A clean bench draws room air in through the top of its head. The part closes the head's back, holds the mains inlet and supports the intake's rear edge. Datum: middle of its lower rear edge, seen from behind.

- Steel posts stand 800 mm apart and 30 mm deep; the height to close is 215 mm.
- Below it, the frame of the service opening has a flat top flange, from 6 to 30 mm in.
- The fan deck's 20 mm lip lies against its inside, 35 to 55 mm up. Air is under pressure below the deck, under suction above.
- The mains inlet's body is 27 x 31 mm, centred 355 mm left and 87 mm up, with M3 screws 20 mm either side. Plugs are pushed in by hand.
- The intake grille, 1.2 mm thick, lies flush with the top from 31 mm in. It has M4 screws 355 mm either side, 39.5 mm in, and puts 25 N on this edge.
- Under the grille hang a filter pad, from 30 mm in, and its steel retainer, from 44.5 mm in. They reach 11.2 mm below the top. With its screws out, the retainer must come to rest on this part, not fall on the fan.
- Yearly need: 1,000.

What decides the shape is the grille, which must lie flush and still be carried. The top edge runs in 30 mm, steps down, and goes on as a ledge 12 mm below the top. Two 7.1 mm holes there take standoffs that bring the screw seats up under the grille. The drop of 12 mm leaves the retainer 0.8 mm clear, and the ledge runs in to 58 mm, 13.5 mm past the retainer's edge, to catch it.

The lower edge is a 30 mm leg. It lies on the flange below, so the two sheets can be welded along a flat joint instead of edge to edge. The face between stays flat for the fan deck's lip.

The inlet's opening is 27.5 x 31.5 mm, 0.25 mm clear on each side. Its lower edge is 71 mm up, 16 mm above the deck, so the inlet lies on the suction side and needs no pressure seal. Press-in M3 nuts in 4.2 mm holes give its screws enough thread, which 1.2 mm sheet alone would not.

The material is 1.2 mm DC01, laser cut, bent, welded between the posts and powder-coated.

The part in OpenSCAD (millimetres):

```openscad
// Back panel.

$fn = 96;

TUBE = 30;
T = 1.2;
T_HEAVY = 2;
M = T / 2;
CLINCH_M3 = 4.2;
STANDOFF_M4 = 7.1;
WIDTH = 860;
DEPTH = 680;
STAND_H = 555;
INNER = WIDTH - 2 * TUBE;
Z_STAND = 110;
CABINET_H = 860;
SETBACK = 95;
BACK_H = 645;
Z_BASE = Z_STAND + STAND_H;
Z_TOP = Z_BASE + CABINET_H;
Z_SEAM = Z_BASE + BACK_H;
Y_HEAD = (SETBACK + DEPTH) / 2;
GRILLE_SCREWS = [for (x = [-355, 355], y = [-253, 253]) [x, y]];
GRILLE_POST = 12;
LEDGE = 28;
X_INLET = 355;
Z_INLET = 1397;
INLET = [27.5, 31.5];
INLET_R = 3;
INLET_SCREWS = 40;
eps = 0.1;

function unit(v) = v / norm(v);
function right(v) = [v.y, -v.x];

// Arc around a square corner from direction u to v; side is 1 for the right face, -1 for the left.
function bend(p, u, v, side, t) =
    let (r = 1.5 * t, c = p + r * (v - u), rho = r + side * cross(u, v) * t / 2)
    [for (a = [0 : 360 / $fn : 90]) c + rho * (u * sin(a) - v * cos(a))];

// One face of the sheet, from the first end of the section to the last.
function sheet_face(s, side, t) =
    let (n = len(s) - 1)
    concat(
        [s[0] + side * t / 2 * right(unit(s[1] - s[0]))],
        [for (i = [1 : n - 1])
            each bend(s[i], unit(s[i] - s[i - 1]), unit(s[i + 1] - s[i]), side, t)],
        [s[n] + side * t / 2 * right(unit(s[n] - s[n - 1]))]
    );

// Bent sheet along x; the section is the (y, z) of its middle line.
module folded(section, length, t = T) {
    left_face = sheet_face(section, -1, t);
    rotate([90, 0, 90])
        linear_extrude(length, center = true)
            polygon(concat(
                sheet_face(section, 1, t),
                [for (i = [len(left_face) - 1 : -1 : 0]) left_face[i]]
            ));
}

// Round holes through the sheet that lies on the XY plane.
module pierce(d, places, depth = T_HEAVY) {
    for (p = places)
        translate(p)
            cylinder(d = d, h = 2 * depth, center = true);
}

module rounded_rectangle(size, r) {
    offset(r = r)
        square([size.x - 2 * r, size.y - 2 * r], center = true);
}

// A channel whose upper leg steps down to the ledge that carries the intake.
function ledged(height) =
    let (ledge = height - T - GRILLE_POST + M)
    [
        [TUBE, M], [M, M], [M, height - M],
        [TUBE - M, height - M], [TUBE - M, ledge], [TUBE + LEDGE, ledge]
    ];

BACK_SECTION = ledged(Z_TOP - Z_SEAM);

INLET_HOLES = [for (s = [-1, 1]) [s * INLET_SCREWS / 2, 0]];
LEDGE_HOLES = [for (p = GRILLE_SCREWS) if (p.y < 0) [p.x, p.y + Y_HEAD - SETBACK]];

inlet = [-X_INLET, Z_INLET - Z_SEAM];

difference() {
    folded(BACK_SECTION, INNER);

    rotate([90, 0, 0]) translate(inlet) {
        // for a fused IEC 60320 C14 inlet
        translate([0, 0, -T - eps])
            linear_extrude(T + 2 * eps)
                rounded_rectangle(INLET, INLET_R);
        pierce(CLINCH_M3, INLET_HOLES);
    }

    translate([0, 0, Z_TOP - Z_SEAM - GRILLE_POST])
        pierce(STANDOFF_M4, LEDGE_HOLES);
}
```
